One side of a folding quadcopter: it carries two motors, guards their propellers and folds 90° down against the fuselage. 200,000 a year, for left and right together.

Datum: the hinge axis, outward and up from it, y from mid-length.
- Fuselage windows, 11.1 mm wide at their narrowest, are centred on y = ±39. Pins are 1.5 mm. The flank stands 5.2 mm out from the axis, and the belly is rounded to 5.2 mm about it.
- A spring leaf, 2.5 mm high, lies 3 mm inboard, level with the axis, and reaches y = ±37.4. It gives about 10 N at each end and must hold the frame at both ends of the fold.
- Motors, 10 x 15 mm, stand at 43.8 mm out, y = ±40, from 5.7 below to 9.3 above. They are expected to reach 90 °C and lift 0.33 N each.
- Propellers are 69 mm across, with blades from 10 mm up.
- Four leads an arm cross the hinge.
- A cover closes each arm from below, 2 mm under the axis, and stands under the motor. Three 1.4 mm tapping screws hold it and reach 3 mm into the frame: two at 32.3 mm out, y = ±35.8 and ±44.2, and one at 52 mm out, y = ±40. It carries a light strip, 5 mm wide, whose top lies 2.6 mm under the axis.
- Limits: 81.8 mm out, y = ±90.

I make the rail, both arms, the pods and the guards as one moulding, alike fore and aft, so a single tool serves both sides. The material is a heat-resistant ABS, softening at 110 °C, because it seats the motors.

Rail and arms are channels with 1 mm walls, open below, and the leads lie in the arms. Each knuckle is forked, with prongs 5 and 3 mm wide and a gap of 2.6 mm for the leads. Two slides core the eyes. A cam tooth on the wider prong works against the leaf, and its flank lies 15° off it, so that it pushes the leaf back and doesn't drag it. A heel rests on the flank when the frame is open.

The motor goes in from below until it meets four petals. Crush ribs, 9.8 mm across their crests, grip the 10 mm can. The slots between the petals let in cooling air.

The guards are bands 1.5 mm thick on struts 2.3 mm wide. They rise to 16 mm above the hinge axis over their whole length, because the blades' tips run from 13.6 mm up: bands that ended at 3 to 6.5 mm would lie 7 to 10 mm below the tips, and a finger from the side would meet the blades. Their inner face stands at least 36 mm from the rotor's axis; at 43.8 + 36 + 1.5 = 81.3 mm out, that keeps the limit. It leaves 36 - 34.5 = 1.5 mm to the tips, and a wall met diagonally is kept 3 mm off them. On struts 2.6 mm deep, a push of some 2 N at the top edge would tip a band into the blades. So the struts are 6 mm deep, (6 / 2.6)³ = 12 times as stiff, and the bands run on and join at mid-length, which also shuts the gap between them to fingers.

This has its price. Against low bands with free ends, it adds some 10 g to the craft. A strut 2.6 mm deep gives way at 7 N at its outer end, these at some 7 x (6 / 2.6)² = 37 N, but a knuckle bears only some 25 N there, so a crash breaks a knuckle before a strut. And at the tail the bands leave only some 11 mm beside the battery's clips, so the frames are best folded before the battery is pulled out. Two tests are open, on the first frames: whether 5 N at the top edge leaves the blades free, and how hot the motors get with the added weight.

The model, in build123d:

```python
"""Side frame. Rail, two arms, two pods, two guards; alike fore and aft, so it serves both sides.

x runs outward from the craft's middle and z upward; the hinge axis lies at x = 8.2, z = 8.
"""

import math
from functools import cache
from build123d import *

SIDES = (1, -1)
DRAFT = 0.6
BASED = (Align.CENTER, Align.CENTER, Align.MIN)
PILOT_D = 1.1
PILOT_DEPTH = 3.8
BOSS_D = 3.0
ROTOR_X, ROTOR_Y = 52, 40
TOP = 27
HINGE_X = 8.2
HINGE_Z = 8
KNUCKLE_YS, KNUCKLE_R, KNUCKLE_PLAY, CHEEK_W = (33.7, 44.3), 2, 0.3, 2.1
WIRE_SLOT_W, WIRE_SLOT_TOP = 2.6, 10
PRONGS = ((KNUCKLE_YS[0], ROTOR_Y - WIRE_SLOT_W / 2), (ROTOR_Y + WIRE_SLOT_W / 2, KNUCKLE_YS[1]))
WINDOW_YS = (KNUCKLE_YS[0] - KNUCKLE_PLAY, KNUCKLE_YS[1] + KNUCKLE_PLAY)
CHEEK_YS = (WINDOW_YS[0] - CHEEK_W, WINDOW_YS[1] + CHEEK_W)
HEEL_X = 13.43
PIN_EYE_D = 1.7
SPRING_W = 2.5
SPRING_EDGE_R = 0.35
SPRING_REACH, CAM_R, CAM_FLANK, CAM_CORNER_R = 3, 3.6, 15, 1.5
CAM_YS = (KNUCKLE_YS[0], PRONGS[0][1] - 1.3)
RIM, FRAME_TOP, FRAME_WALL = 6, 14.5, 1.0
ROOF = FRAME_TOP - FRAME_WALL
RAIL_IN, RAIL_OUT, RAIL_END = 13.8, 17.8, 60.5
ARM_HALF, ARM_TOP_HALF, ARM_CREASE = 4.2, 3.9, 11
ARM_ROOM_HALF = ARM_HALF - FRAME_WALL
FLARE_XS, FLARE_HALF = (-9.4, -5.2), 5.7  # from the rotor's axis
ARM_BOSS_X, ARM_BOSS_D, LUG_X = 40.5, 3.9, 60.2
COVER_SCREWS = ((ARM_BOSS_X - ROTOR_X, ARM_HALF), (ARM_BOSS_X - ROTOR_X, -ARM_HALF), (LUG_X - ROTOR_X, 0))
DIAMOND_XS, DIAMOND, GROOVE_W, GROOVE_DEPTH = (29.3, 40.8), 4, 0.6, 0.25
POD_AF, POD_FLAT, POD_TOP_AF, POD_TOP = 14, 8.2, 11, 18.2
PETAL_SLOT_W, PETAL_SLOT_Z, PETAL_R = 2.7, 14.7, 2.2
STRUT_W, STRUT_LOW, STRUT_HIGH, COLLAR_D, COLLAR_TOP = 2.3, 7.3, 13.3, 3.4, 14.4
GUARD_T, GUARD_R, GUARD_DRAFT, GUARD_LOW, GUARD_TOP = 1.5, 30, 2.3, 1.8, 24
GUARD_LINE = ((20.5, 60.5), (52, 92), (88.75, 55.25), (88.75, -2))  # keeps the band's inner face 36 from the rotor's axis, and crosses mid-length
GUARD_LOW_EDGE = ((77, GUARD_LOW), (70, 2.1), (42, 3.7), (-2, 7.3))  # y and z along the outer leg
GUARD_BEAD, ROOT_Y, ROOT_BLEND_R = 2.4, 48.5, 7
SPAN, BUMPER_Y, BUMPER_R, BUMPER_SLOPE, BUMPER_H = 180, 43.5, 16, 14, 3.6
STRIP_X = 28
STRIP_W = 5
STRIP_Z = 4.6
PCB_T = 0.8
STRIP_RIB_XS = (STRIP_X - 3, STRIP_X + 5.4)
MOTOR_D = 10
MOTOR_LENGTH = 15
MOTOR_Z = 2.3
MOTOR_GRIP_D = 9.8
MOTOR_TOP = MOTOR_Z + MOTOR_LENGTH


def prism(sketch, z0, z1, draft=DRAFT, mode=Mode.ADD):
    """Extrudes a plan from z0 to z1, narrowing on its way."""
    way = Vector(0, 0, z1 - z0)
    bodies = extrude(Pos(0, 0, z0) * sketch, amount=way.length, dir=way, mode=Mode.PRIVATE).solids()
    if draft:
        bodies = [body.draft(body.faces() - body.faces().filter_by(Plane.XY), Plane((0, 0, z0), z_dir=way), draft) for body in bodies]
    add(bodies, mode=mode)


def plan(xs, ys, radius=0):
    with BuildSketch() as sketch:
        with Locations((sum(xs) / 2, sum(ys) / 2)):
            Rectangle(abs(xs[1] - xs[0]), abs(ys[1] - ys[0]))
        if radius:
            fillet(sketch.vertices(), radius)
    return sketch.sketch


def about(middle, width):
    return middle - width / 2, middle + width / 2


def rib(xs, ys, z0, z1, draft=DRAFT, mode=Mode.ADD, radius=0):
    """A rib or pocket with its root or mouth at z0."""
    prism(plan(xs, ys, radius), z0, z1, draft, mode)


def post(x, y, d, z0, z1, draft=DRAFT, mode=Mode.ADD):
    """A boss or bore from z0 to z1, where it is d across."""
    root = d / 2 + abs(z1 - z0) * math.tan(math.radians(draft))
    with Locations(Plane((x, y, z0), z_dir=(0, 0, z1 - z0))):
        if draft:
            Cone(root, d / 2, abs(z1 - z0), align=BASED, mode=mode)
        else:
            Cylinder(root, abs(z1 - z0), align=BASED, mode=mode)


def bore(x, y, d, z0, z1, lead=0.25, mode=Mode.SUBTRACT):
    """A cored hole with a lead-in at z0."""
    post(x, y, d, z0, z1, 0, mode)
    post(x, y, d, z0, z0 + math.copysign(lead, z1 - z0), 45, mode)


def pilot(x, y, z0, z1):
    """The hole for a tapping screw, with its mouth at z0."""
    taper = abs(z1 - z0) * math.tan(math.radians(DRAFT))
    post(x, y, PILOT_D - taper, z0, z1, mode=Mode.SUBTRACT)
    post(x, y, PILOT_D, z0, z0 + math.copysign(0.25, z1 - z0), 45, Mode.SUBTRACT)


def along_y(sketch, y0, y1, mode=Mode.ADD):
    """Extrudes a section (x, z) from y0 to y1."""
    extrude(Plane.XZ.offset(-y0) * sketch, amount=abs(y1 - y0), dir=(0, y1 - y0, 0), mode=mode)


def along_x(sketch, x0, x1, mode=Mode.ADD):
    """Extrudes a section (y, z) from x0 to x1."""
    extrude(Plane.YZ.offset(x0) * sketch, amount=abs(x1 - x0), dir=(x1 - x0, 0, 0), mode=mode)


def outline(*corners):
    with BuildSketch() as sketch:
        with BuildLine():
            Polyline(*corners, close=True)
        make_face()
    return sketch.sketch


def notch(middle, width, z0, z1, draft=DRAFT):
    """The section of a notch with its mouth at z0."""
    end = width / 2 - abs(z1 - z0) * math.tan(math.radians(draft))
    return outline((middle - width / 2, z0), (middle + width / 2, z0), (middle + end, z1), (middle - end, z1))


def arch(half, spring, top, full, foot=None, foot_half=None):
    """A round-topped section; full is 0.55 for an ellipse and 1 for nearly square. With foot, its sides go on down."""
    rise = full * (top - spring)
    shoulder = half - rise * math.tan(math.radians(1))
    with BuildSketch() as sketch:
        with BuildLine():
            for side in SIDES:
                Bezier((side * half, spring), (side * shoulder, spring + rise), (side * full * half, top), (0, top))
            feet = [] if foot is None else [(side * (foot_half or half), foot) for side in SIDES]
            Polyline((half, spring), *feet, (-half, spring))
        make_face()
    return sketch.sketch


def octagon(across):
    with BuildSketch() as sketch:
        Rectangle(across, across)
        chamfer(sketch.vertices(), across * (1 - POD_FLAT / POD_AF) / 2)
    return sketch.sketch


def pod_plan(inset=0):
    """The pod with the blend where its arm flares into it."""
    with BuildSketch() as sketch:
        add(octagon(POD_AF - 2 * inset))
        add(outline(*((x, side * (half - inset)) for side in SIDES for x, half in zip(FLARE_XS[::side], (ARM_TOP_HALF, FLARE_HALF)[::side]))))
    return sketch.sketch


@cache
def guard():
    """The band round one propeller; it rises past the blades and joins its twin at mid-length."""
    with BuildSketch() as band:
        with BuildLine():
            FilletPolyline(*GUARD_LINE, radius=GUARD_R)
            offset(amount=GUARD_T / 2, side=Side.BOTH)
        make_face()
    with BuildPart() as part:
        prism(band.sketch, HINGE_Z, GUARD_TOP)
        prism(band.sketch, HINGE_Z, GUARD_LOW, GUARD_DRAFT)
        with BuildSketch() as taper:
            with BuildLine():
                ThreePointArc(*GUARD_LOW_EDGE[1:])
                Polyline(GUARD_LOW_EDGE[-1], (GUARD_LOW_EDGE[-1][0], 0), (GUARD_LOW_EDGE[0][0], 0), *GUARD_LOW_EDGE[:2])
            make_face()
        along_x(taper.sketch, ROTOR_X, SPAN, Mode.SUBTRACT)
    with BuildSketch() as enclosed:
        with BuildLine():
            FilletPolyline(*GUARD_LINE, radius=GUARD_R)
            Line(GUARD_LINE[-1], GUARD_LINE[0])
        make_face()
    with BuildPart() as bumper:
        for side in SIDES:
            post(SPAN / 2 - BUMPER_R, BUMPER_Y, 2 * (BUMPER_R - BUMPER_H * math.tan(math.radians(BUMPER_SLOPE))), HINGE_Z, HINGE_Z + side * BUMPER_H, BUMPER_SLOPE)
        prism(enclosed.sketch, 0, TOP, 0, Mode.SUBTRACT)
    with BuildSketch() as bead:
        add(enclosed.sketch)
        add(offset(enclosed.sketch, amount=-GUARD_BEAD, mode=Mode.PRIVATE), mode=Mode.SUBTRACT)
        add(outline((ROTOR_X, ROTOR_Y + 26), (ROTOR_X + 16, ROTOR_Y + 44), (SPAN, ROTOR_Y + 44), (SPAN, 32), (ROTOR_X + 28, 22), (ROTOR_X + 26, 34)), mode=Mode.INTERSECT)
    with BuildPart() as whole:
        add(part.part)
        add(bumper.part)
        prism(bead.sketch, HINGE_Z, HINGE_Z + FRAME_WALL, 0)
    return whole.part


@cache
def pod_vents():
    """The cross slot that leaves four round-tipped petals over the motor and lets the rotor's wash in."""
    with BuildSketch() as cross:
        for turn in (0, 90):
            Rectangle(POD_AF + 0.8, PETAL_SLOT_W, rotation=turn)
        fillet(cross.vertices().sort_by_distance((0, 0, 0))[:4], PETAL_R)
    with BuildPart() as vents:
        prism(Pos(ROTOR_X, ROTOR_Y) * cross.sketch, POD_TOP + 0.2, PETAL_SLOT_Z, 3)
    return vents.part


def strut_section(middle):
    half = STRUT_W / 2
    return outline((middle - half + 0.3, STRUT_LOW), (middle + half - 0.3, STRUT_LOW), (middle + half, HINGE_Z), (middle + half - 0.1, STRUT_HIGH - 0.4),
                   (middle + half - 0.45, STRUT_HIGH), (middle - half + 0.45, STRUT_HIGH), (middle - half + 0.1, STRUT_HIGH - 0.4), (middle - half, HINGE_Z))


def arm_grooves():
    """Two diamonds joined by a bar."""
    (near, far), bar, reach = DIAMOND_XS, 1.5, ARM_TOP_HALF - 0.7
    with BuildSketch() as grooves:
        for side in SIDES:
            def at(x, y):
                return x, ROTOR_Y + side * y
            for corners in ((at(near - DIAMOND + 1, 1), at(near - DIAMOND + reach, reach)), (at(far + DIAMOND - 1, 1), at(far + DIAMOND - reach, reach)),
                            (at(near + DIAMOND - reach, reach), at(near + DIAMOND - bar, bar), at(far - DIAMOND + bar, bar), at(far - DIAMOND + reach, reach))):
                for a, b in zip(corners, corners[1:]):
                    SlotCenterPoint(((a[0] + b[0]) / 2, (a[1] + b[1]) / 2), b, GROOVE_W)
    return grooves.sketch


def knuckle_section():
    """Hub and neck."""
    with BuildSketch() as section:
        with Locations((HINGE_X, HINGE_Z)):
            Circle(KNUCKLE_R)
        add(plan((HINGE_X, RAIL_IN + 0.5), about(HINGE_Z, 2 * KNUCKLE_R)))
    return section.sketch


def cam_section():
    """The cam's tooth points down and inboard, and its upper flank touches the detent leaf's lower edge."""
    flank = math.radians(CAM_FLANK)
    normal, along = Vector(-math.cos(flank), math.sin(flank)), Vector(-math.sin(flank), -math.cos(flank))
    offset = Vector(-SPRING_REACH - SPRING_EDGE_R, SPRING_EDGE_R - SPRING_W / 2).dot(normal) - SPRING_EDGE_R
    foot, corner = normal * offset, normal * offset + along * math.sqrt(CAM_R ** 2 - offset ** 2)
    with BuildSketch() as tooth:
        with BuildLine():
            ThreePointArc(corner, Vector(-1, -1).normalized() * CAM_R, (corner.Y, corner.X))
            Polyline((corner.Y, corner.X), (foot.Y, foot.X), (KNUCKLE_R / 2, KNUCKLE_R / 2), foot, corner)
        make_face()
        fillet(tooth.vertices().sort_by_distance((0, 0, 0))[-2:], CAM_CORNER_R)
    return Pos(HINGE_X, HINGE_Z) * tooth.sketch


@cache
def frame_rooms():
    """What is cored out of the frame from below."""
    inner, outer, pod = RAIL_IN + FRAME_WALL, RAIL_OUT - FRAME_WALL, Pos(ROTOR_X, ROTOR_Y)
    with BuildPart() as rooms:
        rib((inner, outer), (-2, KNUCKLE_YS[0] + 0.6), RIM - 0.5, ROOF)
        prism(outline((inner + 0.05, ROOT_Y + 1.05), (outer + 0.2, ROOT_Y + 1.05), (outer + 1.3, ROOT_Y + 4), (RAIL_OUT + 2.2, RAIL_END - 3.4), (RAIL_OUT + 2.8, RAIL_END - 1.05), (inner + 0.05, RAIL_END - 1.05)), GUARD_LOW - 0.5, ROOF)
        rib((inner, outer), (ROTOR_Y + ARM_HALF + 0.4, ROOT_Y - 0.1), RIM - 0.5, ROOF)
        channel = ((inner, WIRE_SLOT_W / 2 + 0.7), (RAIL_OUT + 2, ARM_ROOM_HALF), (ROTOR_X, ARM_ROOM_HALF))  # its walls thicken toward the prongs
        prism(outline(*((x, ROTOR_Y + side * half) for side in SIDES for x, half in channel[::side])), RIM - 0.5, ROOF, 1.4)
        along_x(Pos(ROTOR_Y, 0) * arch(WIRE_SLOT_W / 2 - 0.1, HINGE_Z, WIRE_SLOT_TOP - 1, 0.55, RIM - 0.5, WIRE_SLOT_W / 2 - 0.05), HEEL_X - 0.5, inner + 1)
        prism(pod * octagon(POD_AF - 2 * FRAME_WALL), RIM - 0.5, ROOF)
        post(ROTOR_X, ROTOR_Y, MOTOR_D + 0.2, ROOF, MOTOR_TOP, 12.5)
        for x, y in COVER_SCREWS:
            post(ROTOR_X + x, ROTOR_Y + y, BOSS_D - 0.1, FRAME_TOP, RIM - 0.5, mode=Mode.SUBTRACT)
        with BuildSketch() as grips:  # four ribs guide the motor's can
            with Locations((ROTOR_X, ROTOR_Y)), PolarLocations(POD_AF / 2, 4, 45):
                Rectangle(POD_AF - MOTOR_D + 1, 1.2)
        prism(grips.sketch, MOTOR_TOP + 0.5, RIM + 1, mode=Mode.SUBTRACT)
        bore(ROTOR_X, ROTOR_Y, MOTOR_D + 0.1, RIM + 1, MOTOR_TOP, 0.5, Mode.ADD)
        with BuildSketch() as crests:  # their crush crests grip it
            with Locations((ROTOR_X, ROTOR_Y)), PolarLocations(0, 4, 45):
                add(outline((MOTOR_GRIP_D / 2, 0), (MOTOR_D / 2 + 0.2, -0.42), (MOTOR_D / 2 + 0.2, 0.42)))
        prism(crests.sketch, MOTOR_TOP + 0.5, RIM + 1.6, 0, Mode.SUBTRACT)
        post(ROTOR_X, ROTOR_Y, MOTOR_GRIP_D - 0.04, RIM + 1.55, RIM + 2.4, 10)
    return rooms.part


pod = Pos(ROTOR_X, ROTOR_Y)
crook, diagonal = Vector(RAIL_END - GUARD_LINE[0][1] + GUARD_LINE[0][0], RAIL_END), Vector(1, 1)  # where the guard's line leaves the rail's end
corner = crook - Vector(0.6 * GUARD_T, 0)
with BuildSketch() as root:
    add(outline((RAIL_OUT, ROOT_Y), (RAIL_IN, ROOT_Y), (RAIL_IN, RAIL_END), corner, corner + diagonal * 2.5, crook + diagonal * 2, (RAIL_OUT + 3.1, RAIL_END - 4), (RAIL_OUT + 1.4, ROOT_Y + 3.5)))
    fillet(root.vertices().sort_by_distance(corner)[0], ROOT_BLEND_R)
with BuildPart() as half:
    for z in (FRAME_TOP, RIM):
        rib((RAIL_IN, RAIL_OUT), (-1, ROOT_Y + 1), HINGE_Z, z)
        rib((RAIL_OUT - 0.5, RAIL_OUT + 0.9), (ROTOR_Y - ARM_HALF - 1.5, ROTOR_Y - ARM_HALF + 0.6), HINGE_Z, z)
        prism(pod * pod_plan(), HINGE_Z, z)
    for z in (FRAME_TOP, GUARD_LOW):
        prism(root.sketch, HINGE_Z, z)
    add(guard())
    arm = [(ARM_HALF - 0.03, RIM), (ARM_HALF, HINGE_Z), (ARM_HALF - 0.05, ARM_CREASE), (ARM_TOP_HALF, FRAME_TOP)]
    along_x(outline(*((ROTOR_Y + y, z) for y, z in arm), *((ROTOR_Y - y, z) for y, z in arm[::-1])), RAIL_OUT - 1, ROTOR_X)
    shoulder = POD_AF - 2 * (FRAME_TOP - HINGE_Z) * math.tan(math.radians(DRAFT))
    loft([Pos(0, 0, FRAME_TOP) * pod * octagon(shoulder - 0.3), Pos(0, 0, POD_TOP) * pod * octagon(POD_TOP_AF)])
    along_x(strut_section(ROTOR_Y), ROTOR_X, GUARD_LINE[2][0])
    along_y(strut_section(ROTOR_X), ROTOR_Y, GUARD_LINE[1][1] - GUARD_R * (math.sqrt(2) - 1))
    for x, y in COVER_SCREWS:
        post(ROTOR_X + x, ROTOR_Y + y, ARM_BOSS_D - 0.1, HINGE_Z, RIM)
        post(ROTOR_X + x, ROTOR_Y + y, ARM_BOSS_D - 0.1, HINGE_Z, HINGE_Z + 2)
        post(ROTOR_X + x, ROTOR_Y + y, 1.7, HINGE_Z + 2, HINGE_Z + 3.4, 35)
    collar = (ROTOR_X, ROTOR_Y + POD_AF / 2 - 0.5)  # a drop-shaped collar where the long strut leaves the pod
    post(*collar, COLLAR_D, HINGE_Z + 0.3, STRUT_LOW - 0.4, 0)
    post(*collar, COLLAR_D, HINGE_Z + 0.3, STRUT_HIGH + 0.3, 0)
    post(*collar, 0.6, STRUT_HIGH + 0.3, COLLAR_TOP, math.degrees(math.atan2(COLLAR_D / 2 - 0.3, COLLAR_TOP - STRUT_HIGH - 0.3)))
    along_y(outline((ROTOR_X + FLARE_XS[0] + 0.6, FRAME_TOP), (ROTOR_X - POD_AF / 2 + 1.4, FRAME_TOP), (ROTOR_X - POD_AF / 2 + 1.4, FRAME_TOP + 1.2)), *about(ROTOR_Y, POD_FLAT - 1))  # the arm's top rises to the pod
    # Open, the heel lies on the fuselage's flank, so that the prongs are pulled rather than bent. Each knuckle bears some 25 N at its bumper, where the guard's strut gives way only at some 37 N
    rib((HEEL_X, RAIL_IN + 0.5), CHEEK_YS, HINGE_Z, FRAME_TOP)
    along_y(cam_section(), *CAM_YS)
    for prong in PRONGS:
        along_y(knuckle_section(), *prong)
        with Locations(Plane((HINGE_X, prong[1], HINGE_Z), z_dir=(0, -1, 0))):
            Cylinder(PIN_EYE_D / 2, prong[1] - prong[0], align=BASED, mode=Mode.SUBTRACT)
    with Locations(Plane((HINGE_X, KNUCKLE_YS[1], HINGE_Z), z_dir=(0, -1, 0))):
        Cone(PIN_EYE_D / 2 + 0.25, PIN_EYE_D / 2, 0.3, align=BASED, mode=Mode.SUBTRACT)
    add(frame_rooms(), mode=Mode.SUBTRACT)
    for x in STRIP_RIB_XS:  # they stiffen the arm and hold the light strip down
        rib(about(x, 1.1), about(ROTOR_Y, 2 * ARM_ROOM_HALF + 1), ROOF + 0.3, RIM)
        rib(about(x, 0.9), about(ROTOR_Y, STRIP_W), RIM, STRIP_Z + PCB_T, 0)
        along_x(notch(ROTOR_Y, WIRE_SLOT_W, STRIP_Z, WIRE_SLOT_TOP), *about(x, 2), Mode.SUBTRACT)
    add(pod_vents(), mode=Mode.SUBTRACT)
    prism(arm_grooves(), FRAME_TOP + 1, FRAME_TOP - GROOVE_DEPTH, 0, Mode.SUBTRACT)
    for x, y in COVER_SCREWS:
        pilot(ROTOR_X + x, ROTOR_Y + y, RIM, RIM + PILOT_DEPTH)
    split(bisect_by=Plane.XZ, keep=Keep.BOTTOM)
    mirror(about=Plane.XZ)

result = half.part
```
